- Carries a robot's planet drive, 478 mm from the root axis. Its weight is lifted by motor; 10 a year, outdoors.
- Datum: root axis; y along the arm, z outward from its inner face.
- Root: 20 mm shaft entering 18 mm, M6 thread in its end; 6 x 6 x 14 key toward the tip.
- Head: 44 wide, from y 289, 22.1 mm slot ending at y 329. Its screws: M4 at y 310 and M3 at (±7.5, 322) from outside; M4 at (±6, 320) from inside; M4 lengthwise at z 18.
- Cable: 5 mm, from a socket at y 36 (tail 10 x 8, 8 deep; M3 at x −12, y 25 and 47), leaving outward between y 256 and 281.
- Inner covers: M3 at (±10.5; 60, 152, 243) and (±13, 277). Outer grommet: M3 at (±12.5, 262).
- Loads: 76 N m sideways at the root; 37 N m through the key if the track jams.

The arm must be light, stiff sideways and hollow for a cable. I mill it from 6061 bar and anodise it black.

The section is 38 x 22 mm. Two grooves outside, 13 wide and 6 deep, take out weight. A duct inside, 12 wide and 10 deep, takes cable and socket tail. It opens right through between y 256 and 281, where the cable leaves. A 6 mm floor remains between duct and grooves. There, 76 N m gives about 52 MPa (76,000 × 11.9 / 17,450).

The shaft's bore is blind, 18 mm deep, so the remaining 4 mm takes an M6 screw that pulls the arm on. The keyway is milled from inside. At 37 N m, the key presses on its flank with 3,700 N / 20 mm² = 185 MPa, below the metal's yield of about 275 MPa.

At y 285 the bar steps down to a 22 mm tongue, a close fit in the head's slot and ending at y 329. All fittings screw into blind threads.

CAD program (build123d, mm):

```python
"""Flipper arm."""

from build123d import *

PITCH = {3: 0.5, 4: 0.7, 5: 0.8, 6: 1, 12: 1.75}
CORE = {3: 2.5, 4: 3.3, 5: 4.2, 6: 5, 12: 10.2}
CLEAR = {3: 3.4, 4: 4.5, 5: 5.5, 6: 6.6}
LEAD_IN = 0.5
BEARING_ROOT = (20, 26, 16)
SHAFT_D = BEARING_ROOT[0]
ARM_KEY = (6, 14, 3.5, 2.8)
ARM_WIDE = 38
ARM_T = 22
ARM_SHOULDER = 285
ARM_TIP = 329
TONGUE = 22
ARM_BORE_DEEP = 18
GROOVE_X, GROOVE_WIDE, GROOVE_DEEP, GROOVE_Y = 9, 13, 6, (20, 252)
DUCT_WIDE, DUCT_DEEP, DUCT_Y, DUCT_EXIT = 12, 10, (28, 281), 256  # the cable's way inside the arm
ARM_PLUG_Y = 36
SOCKET_SCREW = (-12, 11)
EXIT_SCREW = (12.5, 262)
ARM_SCREW_X = 10.5
ARM_SCREW_Y = (60, 152, 243)
GUARD_SCREW = (13, 277)
SPLICE_HIGH = (6, 320)
HEAD_SCREW_Y = 310
TONGUE_SCREW = (7.5, 322)
TIE_Z = 18
ARM_KEY_TOP = SHAFT_D / 2 + ARM_KEY[3]


def pair(x, y):
    return [(-x, y), (x, y)]


def at_height(z, points):
    return [(x, y, z) for x, y in points]


ARM_COVER_HOLES = [p for y in ARM_SCREW_Y for p in pair(ARM_SCREW_X, y)]
ARM_SOCKET_HOLES = [(SOCKET_SCREW[0], ARM_PLUG_Y + s * SOCKET_SCREW[1]) for s in (-1, 1)]
BELOW = (Align.CENTER, Align.CENTER, Align.MAX)
FROM_Y = (Align.CENTER, Align.MIN)


def facing(way, points):
    return Locations(*[Plane(p, z_dir=way).location for p in points])


def bore(d, depth):
    Cylinder(d / 2, depth, align=BELOW, mode=Mode.SUBTRACT)


def seat(d, depth):
    """A bore that something fits, with its lead-in."""
    bore(d, depth)
    Cone(d / 2, d / 2 + LEAD_IN, LEAD_IN, align=BELOW, mode=Mode.SUBTRACT)


def tapped(m, depth):
    """A blind thread; the core hole goes three pitches deeper."""
    bore(m, depth)
    bore(CORE[m], depth + 3 * PITCH[m])


with BuildPart() as arm:
    with BuildSketch() as outline:
        Rectangle(ARM_WIDE, ARM_SHOULDER, align=FROM_Y)
        Rectangle(TONGUE, ARM_TIP, align=FROM_Y)
        fillet(outline.vertices().group_by(Axis.Y)[-1], 5)
        fillet(outline.vertices().filter_by(lambda v: abs(v.Y - ARM_SHOULDER) < 0.1 and abs(v.X) < TONGUE / 2 + 1), 4.5)
        Circle(ARM_WIDE / 2)
    extrude(amount=ARM_T)
    with BuildSketch(Plane.XY.offset(ARM_T)):
        with Locations(*pair(GROOVE_X, GROOVE_Y[0])):
            RectangleRounded(GROOVE_WIDE, GROOVE_Y[1] - GROOVE_Y[0], 4.5, align=FROM_Y)
    extrude(amount=-GROOVE_DEEP, mode=Mode.SUBTRACT)
    for start, depth in ((DUCT_Y[0], DUCT_DEEP), (DUCT_EXIT, ARM_T)):
        with BuildSketch():
            with Locations((0, start)):
                RectangleRounded(DUCT_WIDE, DUCT_Y[1] - start, 4.5, align=FROM_Y)
        extrude(amount=depth, mode=Mode.SUBTRACT)
    with facing((0, 0, -1), [(0, 0, 0)]):
        seat(SHAFT_D, ARM_BORE_DEEP)
    with BuildSketch():  # blind keyway, with the cutter's round end
        with Locations((0, ARM_KEY_TOP / 2)):
            SlotCenterToCenter(ARM_KEY_TOP, ARM_KEY[0], rotation=90)
    extrude(amount=ARM_BORE_DEEP, mode=Mode.SUBTRACT)
    Hole(CLEAR[6] / 2)
    with facing((0, 0, -1), at_height(0, ARM_COVER_HOLES + ARM_SOCKET_HOLES + pair(*GUARD_SCREW))):
        tapped(3, 8)
    with facing((0, 0, -1), at_height(0, pair(*SPLICE_HIGH))):
        tapped(4, 10)
    with Locations((0, HEAD_SCREW_Y, ARM_T)):
        tapped(4, 9)
    with Locations(*at_height(ARM_T, pair(*EXIT_SCREW) + pair(*TONGUE_SCREW))):
        tapped(3, 6.5)
    with facing((0, 1, 0), [(0, ARM_TIP, TIE_Z)]):
        tapped(4, 10.5)

result = arm.part
```
